Each cushion that narrows a replica aorta has an outer skin, which seals it against a coated fabric belt of 26 mm inside radius and 30 mm width. Three cushions share the circle, 120° apart. Midway between two of them the belt closes: its ends leave the circle 14° to either side of that point, so each cushion may take up to 92° of it. The inner skin is joined to this one round its edge; at rest, measured parallel to the cushion's middle radius, it stands about 4 mm off at the middle and about 8 mm off at 22° to either side. Liquid enters through a 3 mm stem whose flange, 9 mm across, lies inside, and must not be blocked by the inner skin. The pressure reaches 50 kPa, changes slowly and is carried by the belt. The yearly need is 45.

With the belt behind it, the skin needs tightness more than strength: 0.3 mm polyether TPU film, which heat-seals to the fabric's coat and to the inner skin.

It is vacuum-formed to a part cylinder of 26 mm outer radius, so that it has the belt's curve before it is sealed on. It covers the belt's full 30 mm width and is 36 mm across the chord, or about 89° of the circle. That leaves about 31° between neighbouring cushions. Where the belt closes, the skin stops a little under 1 mm short of the point where the belt's end leaves the circle.

The 3 mm hole is halfway along the length but 22° off the middle. Measured parallel to the middle radius, the inner skin stands about 8 mm off there, twice as far as at the centre, so the flange has room and liquid can enter from the first stroke. Turning the piece end for end puts the stem on the other side, so one shape serves all three places.

The model, in FreeCAD:

```python
"""Cusp back."""

import math
import FreeCAD as App
import Part
from FreeCAD import Vector


def sin(angle):
    return math.sin(math.radians(angle))


def cos(angle):
    return math.cos(math.radians(angle))


FILM = 0.3
CUSP_FILM = 0.6
PORT_D = 3
BELT_R, BELT_WIDTH = 26, 30
CUSP_SPAN = 92
CUSP_LENGTH = BELT_WIDTH
CUSP_PORT = 22
CUSP_R = BELT_R - FILM - CUSP_FILM


def arc_point(x, radius):
    return Vector(x, -CUSP_LENGTH / 2, math.sqrt(radius**2 - x**2))


def make_cusp_back():
    half = CUSP_R * sin(CUSP_SPAN / 2)
    inner = [arc_point(x, BELT_R - FILM) for x in (-half, 0, half)]
    outer = [arc_point(x, BELT_R) for x in (half, 0, -half)]
    profile = Part.Wire([
        Part.Arc(*inner).toShape(),
        Part.LineSegment(inner[-1], outer[0]).toShape(),
        Part.Arc(*outer).toShape(),
        Part.LineSegment(outer[-1], inner[0]).toShape(),
    ])
    back = Part.Face(profile).extrude(Vector(0, CUSP_LENGTH, 0))
    port = Part.makeCylinder(PORT_D / 2, 2 * BELT_R, Vector(0, 0, 0), Vector(sin(CUSP_PORT), 0, cos(CUSP_PORT)))
    return back.cut(port)


result = make_cusp_back()
Part.show(result)
```
